Please design the flap of a drone's centre wing, one per aircraft, 30 a year.

From the wing's trailing edge, flat underside and middle: the hinge axis lies 75 mm ahead and 17.5 mm up, 3 mm under the upper surface, which rises from the trailing edge at 14 degrees. A film hinge is glued to the flap's front. The wing's rear wall stands upright 76.2 mm ahead. The opening is 983 mm wide.

The flap swings from 0 to 30 degrees down. Two tail booms, 35 mm in diameter, run fore and aft below it at 333 mm to each side; their tops lie 36.5 mm under the trailing edge, and fall away from the wing's underside by 2.5 degrees toward the nose.

A single servo drives it, 98 mm right of the middle. The air's moment at full travel is 0.73 N m, spread over the span, and the far end should not lag by more than about 2 degrees. Ribs inside will be fitted to your shape. Sun, rain, salt spray.

One servo off centre has to turn a far end 588 mm away, so stiffness in twist decides the shape. An open sheet would be hopeless. A closed wedge of 0.8 mm polycarbonate encloses about 630 mm², which gives a torsion constant of 4 x 630² x 0.8 / 160 = 7,900 mm⁴. The far part carries 0.44 N m and twists by 440 x 588 / 2 / (850 x 7,900) = 0.019 rad, about 1 degree, notches aside.

All faces are flat, so I cut one blank by laser, fold it hot and weld it along the trailing edge. It is 980 mm long, 1.5 mm short of the opening at each end.

The front face leans back by 35 degrees toward the underside. At 30 degrees down it still clears the wing's rear wall.

At full travel the trailing edge would come within about 2 mm of the booms. Two round-ended notches, 46 mm wide and 48 mm deep, give them room. But they cut the box open: ahead of each, the torsion constant falls from 7,900 to 62 x 0.8³ / 3 = 11 mm⁴, so with bare notches the far end would lag by more than the 1 degree above, and rain would get in. I therefore ask the designer of the ribs for a nylon block for each notch, 50 mm wide and bonded between the skins with 0.1 mm of adhesive all round. It fills the box ahead of the notch and closes its sides with walls 2 mm thick. These stop 6 mm short of the trailing edge, where the skins are 1.5 mm apart, and adhesive fills the rest. The blocks slide in from the flap's ends, before the end ribs.

At its narrowest the block still has room for a rod of 14 mm, so its torsion constant is at least 3.14 x 14⁴ / 32 = 3,770 mm⁴. The part from there to the far end carries 0.73 x 180 / 980 = 0.13 N m, which twists the block by at most 130 x 46 / (600 x 3,770) = 0.003 rad. With the 0.019 rad above, the far end lags by 0.022 rad, about 1.3 degrees.

The model, in build123d:

```python
"""Flap."""

import math
from build123d import *

SKIN = 0.8
FOIL = [(0, 0), (0.339, 0.085), (0.574, 0.114), (0.748, 0.119), (0.853, 0.109), (0.946, 0.084), (1.022, 0.035), (0.966, 0.01), (0.856, 0), (0, 0)]
EDGE_CUT, EDGE_WELD = 6.5, 0.2  # the sharp edge is cut back to where the two skins meet, and joined there
CHORD = 320
HINGE_SHARE, HINGE_DROP, HINGE_GAP, HINGE_LEAN, FOLD_R = 0.25, 3, 1.05, 35, 1.6
FLAP_HALF = 490
NOTCH_WIDTH = 46
NOTCH_END = 48
BOOM_X = 333
SIDES = (1, -1)
CUT = Mode.SUBTRACT


def plus(half):
    return (-half, half)


def centre_station(x=0):
    return 0, CHORD


def hinge_point(station):
    edge, chord = station
    run = HINGE_SHARE * (chord + EDGE_CUT)
    return Vector(edge - EDGE_CUT + run, run * FOIL[1][1] / FOIL[1][0] - HINGE_DROP)


def wedge(station):
    """The section of a control surface: its front leans back from the hinge."""
    sharp, hinge, lean, slope = Vector(station[0] - EDGE_CUT, 0), hinge_point(station), math.tan(math.radians(HINGE_LEAN)), FOIL[1][1] / FOIL[1][0]
    foot = hinge.X - HINGE_GAP * math.hypot(1, lean) - hinge.Y * lean
    height = slope * (foot - sharp.X) / (1 - slope * lean)
    return [sharp, Vector(foot + height * lean, height), Vector(foot, 0), sharp], [FOLD_R, FOLD_R]


def outline(section, wall, aft):
    """A section's contour, wall inside its skin and cut off at y = aft: a start, three points for each arc, an end."""
    corners, radii = section
    ways = [(b - a).normalized() for a, b in zip(corners, corners[1:])]
    inward = [Vector(w.Y, -w.X) for w in ways]
    ends = [p + w * ((aft - p.X) / w.X) for p, w in ((corners[0] + inward[0] * wall, ways[0]), (corners[-1] + inward[-1] * wall, ways[-1]))]
    points = []
    for k, r in enumerate(radii):
        centre = corners[k + 1] - ways[k] * r * math.tan(math.radians(ways[k].get_angle(ways[k + 1])) / 2) + inward[k] * r
        points += [centre - n.normalized() * (r - wall) for n in (inward[k], inward[k] + inward[k + 1], inward[k + 1])]
    return [ends[0], *points, ends[1]]


def contour(points, x):
    spots = [Vector(x, p.X, p.Y) for p in points]
    arcs = [Edge.make_three_point_arc(*spots[k:k + 3]) for k in range(1, len(spots) - 1, 3)]
    lines = [Edge.make_line(*spots[k:k + 2]) for k in range(0, len(spots), 3)]
    return [edge for pair in zip(lines, arcs) for edge in pair] + [lines[-1]]


def closed_shell(stations, xs):
    """A control surface: a torsion box, welded along its trailing edge."""
    for wall, weld, mode in ((0, -EDGE_WELD, Mode.ADD), (SKIN, EDGE_WELD / 4, CUT)):
        runs = [contour(outline(wedge(station), wall, station[0] + weld), x) for station, x in zip(stations, xs)]
        add(Solid.make_loft([Wire([*edges, Edge.make_line(edges[-1] @ 1, edges[0] @ 0)]) for edges in runs], ruled=True), mode=mode)


def boom_notch(x):
    """Room for a boom; a nylon block bonded into the box closes it again."""
    with BuildSketch(Plane.XY.offset(-5)) as notch:
        with Locations((x, 0)):
            SlotOverall(2 * NOTCH_END, NOTCH_WIDTH, rotation=90)
    extrude(notch.sketch, 30, mode=CUT)


with BuildPart() as part:
    closed_shell([centre_station()] * 2, plus(FLAP_HALF))
    for side in SIDES:
        boom_notch(side * BOOM_X)

result = part.part
```
